Grip for a small indoor toy comes from this part, which goes round a hard nylon rim 27 mm across and 5 mm wide. The rim has a central bead 0.5 mm high, 2 mm wide at its foot and 0.6 at its top. The axle runs 16 mm above the floor, and the wheel turns in an opening 33 mm long and 6.4 mm wide. The motor can apply up to 88 mN m, and a child leaning with 110 N on the middle of the toy's back, 43 mm ahead of the two axles and 13 mm behind the free wheel in front, presses each wheel down with about 13 N. It must stay on through quick reversals and go on by hand, without glue. Each toy takes two, which makes 200,000 a year.

No glue and fitting by hand call for a stretchy ring. TPE grips smooth floors and moulds like any other thermoplastic, and it is soft enough to be stripped off its core although the bore has a groove.

The bore is moulded at 26.4 mm. On the 27 mm rim it is stretched by 0.6 mm, or 2.3 %, which holds it against turning yet is easy to pull on. The groove repeats the rim's bead and takes the side load that friction alone might not.

The outside is moulded at 32 mm, from the axle's height, so the wall is 2.8 mm thick, or 2.3 over the bead. Stretched on, it grows to about 32.5 mm, still inside the opening's 33. The width is 5 mm, equal to the rim, so no hard edge shows beside it. The outer corners are rounded by 1.2 mm, leaving a tread about 2.6 mm wide.

CAD program (build123d, mm):

```python
"""Tyre. Moulded under size, and stretched over the rim."""

from build123d import *

WHEEL_D = 32
RIM_D = 27
WHEEL_W = 5
BEAD = 0.5
STRETCH = 0.6


def rim_line(d):
    """A rim's section, with the bead that keeps the tyre on."""
    return [(d / 2, -WHEEL_W / 2), (d / 2, -1), (d / 2 + BEAD, -0.3), (d / 2 + BEAD, 0.3), (d / 2, 1), (d / 2, WHEEL_W / 2)]


with BuildPart() as part:
    with BuildSketch(Plane.XZ) as section:
        Polygon(*rim_line(RIM_D - STRETCH)[::-1], (WHEEL_D / 2, -WHEEL_W / 2), (WHEEL_D / 2, WHEEL_W / 2), align=None)
        fillet(section.vertices().group_by(Axis.X)[-1], 1.2)
    revolve(axis=Axis.Z)

result = part.part
```
